Two swinging jaws of a pneumatic gripper need a housing that carries their pivots and covers the drive. Datum: centre of the underside; X across the width.

- Pivot pins, 4 × 16 mm, run along Y at X ±18.8, Z 14. Force on one when a closing jaw jams upright: 800 N.
- Jaws are 5 mm thick and swing from 1.6° past upright to level outward. Upright, the inner edge is 10.5 mm inboard of the pivot. Below the pivot they reach 12.8 mm, and their rounded roots up to 14.2 mm inboard of it.
- A crosshead, 28.6 × 12.2 mm, slides on the centre line with its top reaching Z 25.5.
- Below lie a 1 mm plate and a 48 × 29 mm cylinder block. M3 × 25 screws at (±18.8, ±10.7) need 6 mm in the block. Dowels of 3 mm at (14, −10.7) and (−14, 10.7) stand 3.5 mm into the head. On the centre line the collar of the rod's bush, 15 mm across, stands 1.1 mm into it.
- The top face is a second mounting, for M3 screws.
- Pins must stay in, yet be removable. Soft caps, 4.06 mm across and 1.8 mm long, plug both ends of each pin hole, 0.2 mm below the faces.
- 3,000 a year.

The jaws rub on their housing, so it needs hard side faces: 6063-T6, sawn from an extrusion, milled and hard anodised. The 5.1 mm slots leave 0.05 mm on each side of a jaw.

A pocket of 31 × 15.6 mm, 26 mm high, clears the crosshead by at least 0.7 mm all round and 0.5 mm on top, and the bush's collar by 0.3 mm. With a 2.5 mm roof the head is 28.5 mm high. A lower bay makes room for the jaws' inner ends.

Each pin slides through a 4.02 mm hole in the front cheek and is pressed into 3.98 mm in the back one, up to a shoulder. Half of 800 N on 4.35 × 4 mm of press seat is 23 MPa. The front M3 screws cross the pin holes 0.6 mm ahead of the pins and lock them in; a 2.5 mm hole behind admits a punch.

The screw seats are at Z 18, which gives the 6 mm of thread. Four M3 threads at (±11.4, ±11.2) form the second mounting.

The part in CadQuery (millimetres):

```python
"""Head."""

import math
import cadquery as cq

PITCH = {3: 0.5, 4: 0.7, 5: 0.8}  # ISO metric coarse
CLEARANCE = {3: 3.4, 4: 4.5}
PIN_PRESS = 0.02  # a pin's hole is reamed this much under the pin
DRILL_POINT = 140
LEAD_IN = 0.3
PIVOT_X = 18.8
SCREW_X, SCREW_Y = PIVOT_X, 10.7  # the screws cross the pivot holes and shut the pins in
BODY_SCREW = 3
DOWEL_X = 14
DOWEL_SLIP, DOWEL_SLIP_DEPTH = 3.03, 5  # their holes in the head
REAM_STOCK, REAM_RUNOUT = 0.2, 1  # drill under a reamer, and how much deeper it goes
REAM_SHORT = 0.5  # a reamer stops so far short of a flat floor
HEAD_W, HEAD_D, HEAD_H, SHOULDER_R = 47.6, 28.6, 28.5, 7
HEAD_BEVEL, BEVEL_FADE = 1.1, 0.9  # the corner bevel, and by how much it narrows over the shoulder
PIVOT_H = 14
PIVOT_PIN = 4
PIVOT_SLIP, PIVOT_STOP = 4.02, 7.4  # a pin slides through the front cheek and is pressed to a shoulder in the back one
PIVOT_DRILL, PUNCH_HOLE, CAP_SEAT = 3.85, 2.5, 2.1  # the shoulder, the way for a punch, and the depth of a back cap's seat
SLOT_W, SLOT_END, SLOT_FLOOR = 5.1, 8.2, 9.2
COUNTERBORE_D = 6.2
SCREW_SEAT = 18
TOP_SCREW, TOP_X, TOP_Y, TOP_SINK = 3, 11.4, 11.2, 3.7  # four M3 as the second mounting face
TOP_THREAD, TOP_DRILL = 6, 7.5
POCKET_W, POCKET_D, POCKET_H, POCKET_R = 31, 15.6, 26, 4.2  # room for the crosshead
BAY_W, BAY_D, BAY_H, BAY_R = 43.6, 10, 9.5, 2.7  # room for the jaws' inner ends when they close
CAP_SUNK = 0.2
PIVOT_PRESS = PIVOT_PIN - PIN_PRESS
SCREWS = [(sx * SCREW_X, sy * SCREW_Y) for sx, sy in ((1, -1), (1, 1), (-1, 1), (-1, -1))]
DOWELS = [(DOWEL_X, -SCREW_Y), (-DOWEL_X, SCREW_Y)]
TOP_HOLES = [(sx * TOP_X, sy * TOP_Y) for sx, sy in ((1, -1), (1, 1), (-1, 1), (-1, -1))]


def point_length(d):
    """Height of a drill's cone."""
    return d / 2 / math.tan(math.radians(DRILL_POINT / 2))


def turned(profile):
    """The solid that a closed list of (radius, z) sweeps about Z."""
    return cq.Workplane("XZ").polyline(profile).close().revolve(360, (0, 0, 0), (0, 1, 0))


def blind_hole(d, depth, drill, drill_depth, mouth=None):
    """A tapped or reamed hole down from z = 0: lead-in, full size, then the drilled end with its cone."""
    lead = (mouth - d) / 2 if mouth else LEAD_IN
    return turned([(0, 0), (d / 2 + lead, 0), (d / 2, -lead), (d / 2, -depth), (drill / 2, -depth),
                   (drill / 2, -drill_depth), (0, -drill_depth - point_length(drill))])


def tapped(d, thread, drill_depth, mouth=None):
    return blind_hole(d, thread, d - PITCH[d], drill_depth, mouth)


def reamed(d, depth):
    return blind_hole(d, depth, round(d - REAM_STOCK, 1), depth + REAM_RUNOUT)


def pivot_hole():
    """Along Z from the head's front to its back: slip fit, press seat, shoulder, way for a punch, cap's seat."""
    face, slip, press, cap, c = HEAD_D / 2, PIVOT_SLIP / 2, PIVOT_PRESS / 2, PIVOT_PIN / 2, CAP_SUNK
    return turned([(0, -face), (slip + c, -face), (slip, c - face), (slip, 0), (press, 0), (press, PIVOT_STOP - REAM_SHORT),
                   (PIVOT_DRILL / 2, PIVOT_STOP - REAM_SHORT), (PIVOT_DRILL / 2, PIVOT_STOP), (PUNCH_HOLE / 2, PIVOT_STOP),
                   (PUNCH_HOLE / 2, face - CAP_SEAT), (cap, face - CAP_SEAT), (cap, face - c), (cap + c, face), (0, face)])


def head_block(depth, fade=0):
    """The head's outline, this deep; with fade, the line that its bevel follows."""
    return (
        cq.Workplane("XY")
        .box(HEAD_W, depth, HEAD_H + fade, centered=(True, True, False))
        .edges("|Y and >Z")
        .fillet(SHOULDER_R + fade)
    )


def rounded(width, depth, radius):
    """A rectangle with round corners."""
    return cq.Sketch().rect(width, depth).vertices().fillet(radius)


head = (
    head_block(HEAD_D, BEVEL_FADE)
    .faces("|Y")
    .edges("not <Z")
    .chamfer(HEAD_BEVEL)
    .intersect(head_block(2 * HEAD_D))
)

# room for the mechanism, open below
pocket = cq.Workplane("XY").placeSketch(rounded(POCKET_W, POCKET_D, POCKET_R)).extrude(POCKET_H)
bay = cq.Workplane("XY").placeSketch(rounded(BAY_W, BAY_D, BAY_R)).extrude(BAY_H)
lead_in = (
    cq.Workplane("XY")
    .placeSketch(rounded(POCKET_W + 2 * LEAD_IN, POCKET_D + 2 * LEAD_IN, POCKET_R + LEAD_IN))
    .extrude(LEAD_IN, taper=45)
)
head = head.cut(pocket).cut(bay).cut(lead_in)

# jaw slots
slots = (
    cq.Workplane("XY", origin=(0, 0, SLOT_FLOOR))
    .polarArray(SLOT_END, 0, 360, 2)
    .box(HEAD_W / 2, SLOT_W, HEAD_H, centered=(False, True, False))
)
head = head.cut(slots)

# pivot holes
pivot = pivot_hole().rotate((0, 0, 0), (1, 0, 0), -90)
for x in (PIVOT_X, -PIVOT_X):
    head = head.cut(pivot.translate((x, 0, PIVOT_H)))

# body screws and dowels
head = (
    head.faces(">Z")
    .workplane(origin=(0, 0, HEAD_H))
    .pushPoints(SCREWS)
    .cboreHole(CLEARANCE[BODY_SCREW], COUNTERBORE_D, HEAD_H - SCREW_SEAT)
)
dowel_hole = reamed(DOWEL_SLIP, DOWEL_SLIP_DEPTH).rotate((0, 0, 0), (1, 0, 0), 180)
for x, y in DOWELS:
    head = head.cut(dowel_hole.translate((x, y, 0)))

# mounting face
top_hole = tapped(TOP_SCREW, TOP_THREAD, TOP_DRILL, TOP_SINK)
for x, y in TOP_HOLES:
    head = head.cut(top_hole.translate((x, y, HEAD_H)))

result = head
```
